Please design the fixed housing of a small guided air cylinder, 4,000 a year. Datum: cylinder axis at the front face; x right, y rearward, z up.

- A 12 mm piston sweeps y 14.3 to 34.3. Behind each end lie a 2 mm cushion and a 13.45 mm cover: nose 11.5 × 1.8, flange 14.9 × 1.2, outer faces at y 2.5 and 43.5. DIN 472 15 × 1 circlips hold them against 670 N.
- Guide bushes, 12 outside and 12 long, start at y 1 and 22.5, x ±20.5.
- M5 air fittings, top or right, feed both cover noses at 10 bar.
- Bed screws at x ±9.5: M4 from above (head 4 high), M5 from below with 9 mm sleeves.
- Rear and left: M4 and 5 mm sleeves on opposite diagonals of 22 × 20.
- Two top T-slots for switches: mouth 5.3, inside 6.4, depth 5.

Room: 68 × 32 × 53 mm.

Slots and three parallel bores run the full length, so the body is a 6063-T6 extrusion, 60 × 28, sawn to 46 mm and machined. The cylinder bore is honed and hard anodised for the piston.

The circlip grooves are 15.7 mm across. Their shoulders have 16.9 mm², so 670 N gives 40 MPa. The slot floors stay 1.2 mm clear of them.

Each guide bore is one 12 mm bore, so its two bushes line up. A 12.7 mm relief lets the rear bush slip in to its seat.

The bed screws' counterbores cut the slot edges. At 9.4 mm deep they put a 4 mm head 0.4 mm below the slot floor, clear of a switch. The 4.2 mm hole for the M5 thread also passes an M4 screw.

A 2 mm airway slopes at 10° from each side port through the top port to the cover's nose. It passes 0.8 mm over the rear guide relief, and opens outside the piston's sweep.

The model, in build123d:

```python
"""Body."""

import math
from build123d import *

BORE = 12
STROKE = 10
PITCH = {3: 0.5, 4: 0.7, 5: 0.8}
TAP_DRILL = {3: 2.5, 4: 3.3, 5: 4.2}
RUN_OUT = 1.6  # pitches of plain hole under a blind thread
DRILL_POINT = 140
EDGE = 0.2
LEAD_IN = 0.3
SEAL_RAMP = 30  # degrees from the axis, where a moving seal goes in
PRESS_RAMP = 20  # where a bush or an O-ring goes in
BODY_W = 60
BODY_H = 28
BODY_L = 46
CORNER = 1
CORNER_R = 0.25
SLOT_PITCH = 8  # two T-slots for type 8 proximity switches
SLOT_MOUTH = 5.3
SLOT_DEPTH = 5
SLOT_EDGE = 0.3
SLOT_W = 6.4
SLOT_LIP = 1.8
PISTON_L = 10
FRONT_STOP_Y = 14.3  # the faces of the cushions
REAR_STOP_Y = FRONT_STOP_Y + STROKE + PISTON_L
CUSHION_ROOM = 0.2  # before the seat's floor, for the thickest sheet
SEAT_D = 13.5
FRONT_SEAT_L = FRONT_STOP_Y + CUSHION_ROOM
REAR_SEAT_L = BODY_L - REAR_STOP_Y + CUSHION_ROOM
BORE_LEAD_IN = 0.4
SEAT_LEAD_IN = 0.35
MOUTH_D = 15
CLIP_GROOVE_D = 15.7  # DIN 472, 15 x 1
CLIP_GROOVE_W = 1.1
CLIP_MARGIN = 1.4  # leaves the standard's 1.1 of full bore beyond the lead-in
COVER_SUNK = CLIP_MARGIN + CLIP_GROOVE_W
FLANGE_T = 1.2
MOUTH_L = COVER_SUNK + FLANGE_T  # the cover's flange stops on this floor
GUIDE_PITCH = 41
BUSH_OD = 12
BUSH_LEAD_IN = 0.35
BUSH_RELIEF_D = BUSH_OD + 2 * BUSH_LEAD_IN  # the rear bush slips through this to its seat
BUSH_RELIEF_L = 10.5
MOUNT_PITCH = 19
MOUNT_Y = 21
MOUNT_CBORE_D = 8
MOUNT_CBORE_L = 9.4
MOUNT_THREAD = 5
MOUNT_THREAD_L = 10
FIXING_W = 22
FIXING_H = 20
FIXING_THREAD = 4
FIXING_THREAD_L = 8
LARGE_SEAT_D = 9
LARGE_SEAT_L = 2.1
SMALL_SEAT_D = 5
SMALL_SEAT_L = 1.2
PORT_THREAD = 5
PORT_X = 12.4
PORT_YS = (11.5, 37)
PORT_THREAD_L = 6
TOP_PORT_L = 9  # runs right across the airway
SIDE_PORT_L = 7.3
SIDE_PORT_Z = 9
AIRWAY_D = 2
AIRWAY_SLOPE = 10  # passes over the guide bore
AIRWAY_X = 24.5  # where it crosses the side port's axis
AIRWAY_L = 22.5
FRONT = Plane((0, 0, 0), (1, 0, 0), (0, -1, 0))
REAR = Plane((0, BODY_L, 0), (-1, 0, 0), (0, 1, 0))
TOP = Plane((0, 0, BODY_H / 2), (1, 0, 0), (0, 0, 1))
BOTTOM = Plane((0, 0, -BODY_H / 2), (-1, 0, 0), (0, 0, -1))
RIGHT = Plane((BODY_W / 2, 0, 0), (0, 1, 0), (1, 0, 0))
LEFT = Plane((-BODY_W / 2, BODY_L / 2, 0), (0, -1, 0), (-1, 0, 0))
SIDES = (-1, 1)
GUIDES = [(s * GUIDE_PITCH / 2, 0) for s in SIDES]
MOUNTS = [(s * MOUNT_PITCH / 2, MOUNT_Y) for s in SIDES]
TOP_PORTS = [(PORT_X, y) for y in PORT_YS]
SIDE_PORTS = [(y, SIDE_PORT_Z) for y in PORT_YS]
FIXING_THREADS = [(s * FIXING_W / 2, s * FIXING_H / 2) for s in SIDES]
FIXING_SEATS = [(-u, v) for u, v in FIXING_THREADS]
AIRWAY_FALL = math.tan(math.radians(AIRWAY_SLOPE))
AIRWAY_STARTS = [Plane((AIRWAY_X, y, SIDE_PORT_Z), (0, 1, 0), (1, 0, AIRWAY_FALL)) for y in PORT_YS]
DOWN = (Align.CENTER, Align.CENTER, Align.MAX)


def point_length(d):
    return d / 2 / math.tan(math.radians(DRILL_POINT / 2))


def ramp_length(width, angle=SEAL_RAMP):
    return width / math.tan(math.radians(angle))


def core_depth(size, depth):
    return round(depth + RUN_OUT * PITCH[size], 1)


def lead_in(d, width, angle=45, below=0):
    """Chamfers the mouth of a hole of diameter d."""
    with Locations((0, 0, -below)):
        Cone(d / 2, d / 2 + width, ramp_length(width, angle), align=DOWN, mode=Mode.SUBTRACT)


def flat_hole(d, depth, mouth=0, angle=45):
    Cylinder(d / 2, depth, align=DOWN, mode=Mode.SUBTRACT)
    if mouth:
        lead_in(d, mouth, angle)


def drilled_hole(d, depth):
    flat_hole(d, depth)
    with Locations((0, 0, -depth)):
        Cone(0, d / 2, point_length(d), align=DOWN, mode=Mode.SUBTRACT)


def tapped_hole(size, depth):
    drilled_hole(TAP_DRILL[size], core_depth(size, depth))
    flat_hole(size, depth)


def body_section():
    """The extruded section, without its cored holes."""
    with BuildSketch() as section:
        Rectangle(BODY_W, BODY_H)
        chamfer(section.vertices(), CORNER)
        with Locations((0, BODY_H / 2)), GridLocations(SLOT_PITCH, 0, 2, 1):
            Rectangle(SLOT_MOUTH, 2 * SLOT_LIP, mode=Mode.SUBTRACT)
            with Locations((0, -(SLOT_LIP + SLOT_DEPTH) / 2)):
                Rectangle(SLOT_W, SLOT_DEPTH - SLOT_LIP, mode=Mode.SUBTRACT)
        top_corners = section.vertices().group_by(Axis.Y)[-1].sort_by(Axis.X)
        chamfer(top_corners[1:-1], SLOT_EDGE)
        fillet(section.vertices(), CORNER_R)
    return section.sketch


with BuildPart() as body:
    extrude(FRONT * body_section(), amount=-BODY_L)

    # Cylinder bore; at each end a cover seat, and a wider mouth with the circlip groove
    with Locations(FRONT):
        flat_hole(BORE, BODY_L)
    for face, seat_l in ((FRONT, FRONT_SEAT_L), (REAR, REAR_SEAT_L)):
        with Locations(face):
            flat_hole(MOUTH_D, MOUTH_L, LEAD_IN)
            flat_hole(SEAT_D, seat_l)
            lead_in(SEAT_D, SEAT_LEAD_IN, PRESS_RAMP, below=MOUTH_L)
            lead_in(BORE, BORE_LEAD_IN, SEAL_RAMP, below=seat_l)
            with Locations((0, 0, -CLIP_MARGIN)):
                flat_hole(CLIP_GROOVE_D, CLIP_GROOVE_W)

    # Guide bores: one H7 bore keeps both bushes in line, and takes one from each end
    with Locations(FRONT), Locations(*GUIDES):
        flat_hole(BUSH_OD, BODY_L, BUSH_LEAD_IN, PRESS_RAMP)
    with Locations(REAR), Locations(*GUIDES):
        flat_hole(BUSH_RELIEF_D, BUSH_RELIEF_L, LEAD_IN)
        lead_in(BUSH_OD, BUSH_LEAD_IN, PRESS_RAMP, below=BUSH_RELIEF_L)

    # Mounting holes
    with Locations(TOP), Locations(*MOUNTS):
        flat_hole(MOUNT_CBORE_D, MOUNT_CBORE_L)
        flat_hole(TAP_DRILL[MOUNT_THREAD], BODY_H)
    with Locations(BOTTOM), Locations(*MOUNTS):
        flat_hole(LARGE_SEAT_D, LARGE_SEAT_L, LEAD_IN)
        flat_hole(MOUNT_THREAD, MOUNT_THREAD_L)
    with Locations(REAR, LEFT):
        with Locations(*FIXING_THREADS):
            tapped_hole(FIXING_THREAD, FIXING_THREAD_L)
        with Locations(*FIXING_SEATS):
            flat_hole(SMALL_SEAT_D, SMALL_SEAT_L, EDGE)

    # Ports and airways
    for face, ports, depth in ((TOP, TOP_PORTS, TOP_PORT_L), (RIGHT, SIDE_PORTS, SIDE_PORT_L)):
        with Locations(face), Locations(*ports):
            flat_hole(TAP_DRILL[PORT_THREAD], depth)
            flat_hole(PORT_THREAD, PORT_THREAD_L, EDGE)
    with Locations(*AIRWAY_STARTS):
        flat_hole(AIRWAY_D, AIRWAY_L)

result = body.part
```
